This piece links a robot arm's wrist pitch joint to the servo that rolls the gripper. From the pitch axis, a horn and an idler face outward at ±20 mm, each 19.5 mm across with four M2.5 threads on a 14 mm circle and a centre screw within 8 mm. The forearm's end turns ±100° between them; it is 34.8 mm wide, and in the middle comes up to 17 mm forward, down to 25.5 mm below the pitch axis. The roll axis points forward, 3 mm below the pitch axis. The roll servo is 27 mm wide and 26 mm deep behind its front face, and spans 11 mm above to 22.5 mm below its axis, with sockets underneath. That face has a collar of 20.97 mm, a boss 17 mm wide from 12.7 to 20.2 mm below the axis, and M2 threads at ±11.5 mm, 6 and 19.5 mm below. The roll horn, 19.5 mm across, turns 2.5 mm in front of that face, and the gripper's bracket 5 mm in front. Pitch takes 0.8 N m with the load and 2.94 N m at stall; roll stalls at 1.18 N m. 1,500 a year.

I fold one strip of 2 mm 5052 round the roll servo, so that both legs and the front are a single laser-cut piece.

The front's inner face is 44.5 mm from the pitch axis. The servo behind it is 26 mm deep, so its back stands at 18.5 mm, 1.5 mm clear of the forearm at the end of its swing. Each front corner is turned by two 45° bends.

A 21 mm reamed hole takes the servo's collar with 0.03 mm of play and sets the roll axis, so the four M2 screws needn't centre the servo. The collar is round, so their clamping also holds roll's 1.18 N m; at a friction of 0.15 that takes 110 N in each, which an M2 screw gives. A window clears the boss.

The M2 holes end only 0.1 mm from the folds, which would pull them oval if they were cut in the flat. So the flat blank has no M2 holes, and its hole for the collar is laser-cut at 20.5 mm. After folding, that hole is reamed to 21 mm, and the M2 holes are drilled to 2.4 mm through a jig that sits in it and in the boss's window. The model shows the finished part.

The legs are 20 mm high at their eyes and deepen toward the front, which ends level with the servo's underside, so its sockets stay open below. Windows and a row of 1 mm slots pierce the legs. A tab with two 3 mm holes stands above the front.

CAD program (build123d, mm):

```python
"""Wrist fork. From the wrist's horns round the roll servo; its origin is on the pitch axis."""

import math
from build123d import *

ROLL_DROP = 3
SHEET = 2
M2_CLEAR = 2.4
SERVO_DEPTH = 30
SMALL_HOLES = [(x, y) for x in (-6, -19.5) for y in (-11.5, 11.5)]
SMALL_WINDOW, SMALL_WINDOW_END, SMALL_BOSS = 17.6, 20.5, 7.5
COLLAR = 21
HORN_FACE = 5
HORN_CIRCLE = 14
HORN_CLEAR = 2.7
HORN_EYE = 8
EYE_R = 10
FORK_HALF = SERVO_DEPTH / 2 + HORN_FACE + SHEET
SLOT_WIDTH, SLOT_PITCH, SLOT_TOP, SLOT_FIRST = 1, 2.3, 5.3, 11
WRIST_FRONT, WRIST_CORNER, WRIST_BOTTOM, WRIST_KNEE, WRIST_SLOTS = 46.5, 7.5, -25.5, 16.5, (10.6, 10.6, 10.6, 8.9, 6.7)
WRIST_WINDOWS = [[(-32, 3.5), (-32, -18.5), (-20.5, -7.3)], [(-26.8, 5), (-22.3, 0.5), (-22.3, 5)]]
TAB_TOP, TAB_WIDTH, TAB_HOLES, TAB_HOLE = 17, 22, (16, 13.3), 3


def circle_of(diameter, angles):
    return [(diameter / 2 * math.cos(math.radians(a)), diameter / 2 * math.sin(math.radians(a))) for a in angles]


def both_sides(half):
    """A line that is symmetric about its first coordinate's zero, from its positive half."""
    return [(-u, v) for u, v in half[::-1]] + list(half)


def strip(line, t):
    """Section of a folded strip: the line is one of its faces, and the metal lies to the left of it."""
    points = [Vector(*p) for p in line]
    runs = [(b - a).normalized() for a, b in zip(points, points[1:])]
    lefts = [Vector(-r.Y, r.X) for r in runs]
    other = [p + (a + b) * (t / (1 + a.dot(b))) for p, a, b in zip(points, lefts[:1] + lefts, lefts + lefts[-1:])]
    with BuildSketch() as section:
        Polygon(*points, *other[::-1], align=None)
        for p, q, a, b in zip(points[1:], other[1:], runs, runs[1:]):
            outside, inside = (p, q) if a.cross(b).Z > 0 else (q, p)
            fillet(section.vertices().sort_by_distance(inside)[0], t)
            fillet(section.vertices().sort_by_distance(outside)[0], 2 * t)
    return section.sketch


HORN_HOLES = circle_of(HORN_CIRCLE, (0, 90, 180, 270))


def bend_reach(t):
    """From the corner of a 45 degree fold to its flat."""
    return 2 * t * math.tan(math.radians(22.5))


def horn_pattern():
    """The opening and four screw holes that meet a servo horn."""
    with BuildSketch() as pattern:
        Circle(HORN_EYE / 2)
        with Locations(*HORN_HOLES):
            Circle(HORN_CLEAR / 2)
    return pattern.sketch


def slot_row(lengths, way):
    return [(way * (SLOT_FIRST + k * SLOT_PITCH), length) for k, length in enumerate(lengths)]


def grille(lengths, way):
    """The row of narrow slots beside a fork's eye."""
    with BuildSketch() as slots:
        for x, length in slot_row(lengths, way):
            with Locations((x, SLOT_TOP - length / 2)):
                SlotOverall(length, SLOT_WIDTH, rotation=90)
    return slots.sketch


def small_servo_window():
    """The pilot for a small servo's collar, and a window for its boss; across is x, and the case hangs toward -y."""
    with BuildSketch() as window:
        Circle(COLLAR / 2)
        with Locations((0, -SMALL_WINDOW_END)):
            RectangleRounded(SMALL_WINDOW, SMALL_BOSS + 0.6, 1.5, align=(Align.CENTER, Align.MIN))
        with Locations(*[(y, x) for x, y in SMALL_HOLES]):
            Circle(M2_CLEAR / 2)
    return window.sketch


front = FORK_HALF - WRIST_CORNER
side = [(EYE_R, FORK_HALF), (WRIST_CORNER - WRIST_FRONT, FORK_HALF), (-WRIST_FRONT, front)]
section = strip(side + [(x, -y) for x, y in side[::-1]], SHEET)
with BuildPart() as fork:
    extrude(section, amount=-WRIST_BOTTOM, both=True)
    with BuildSketch(Plane.XZ):
        Polygon((0, EYE_R), (-WRIST_FRONT, EYE_R), (-WRIST_FRONT, WRIST_BOTTOM), (-WRIST_KNEE + WRIST_BOTTOM + EYE_R, WRIST_BOTTOM), (-WRIST_KNEE, -EYE_R), (0, -EYE_R), align=None)
        Circle(EYE_R)
        add(horn_pattern(), mode=Mode.SUBTRACT)
        add(grille(WRIST_SLOTS, -1), mode=Mode.SUBTRACT)
        for window in WRIST_WINDOWS:
            Polygon(*window, align=None, mode=Mode.SUBTRACT)
    extrude(amount=FORK_HALF, both=True, mode=Mode.INTERSECT)
    with BuildSketch(Plane.YZ.offset(-WRIST_FRONT)) as tab:
        Polygon(*both_sides([(front - bend_reach(SHEET), EYE_R), (TAB_WIDTH / 2, TAB_TOP)]), align=None)
        fillet(tab.vertices().group_by(Axis.Y)[-1], 3)
        with Locations((0, TAB_HOLES[1])), GridLocations(TAB_HOLES[0], 1, 2, 1):
            Circle(TAB_HOLE / 2, mode=Mode.SUBTRACT)
    extrude(amount=SHEET)
    # Finished after folding: the collar's hole is reamed from 20.5, and the M2 holes, which the flat blank lacks, are drilled
    extrude(Plane.YZ.offset(-WRIST_FRONT) * Pos(0, -ROLL_DROP) * small_servo_window(), amount=SHEET, mode=Mode.SUBTRACT)

result = fork.part
```
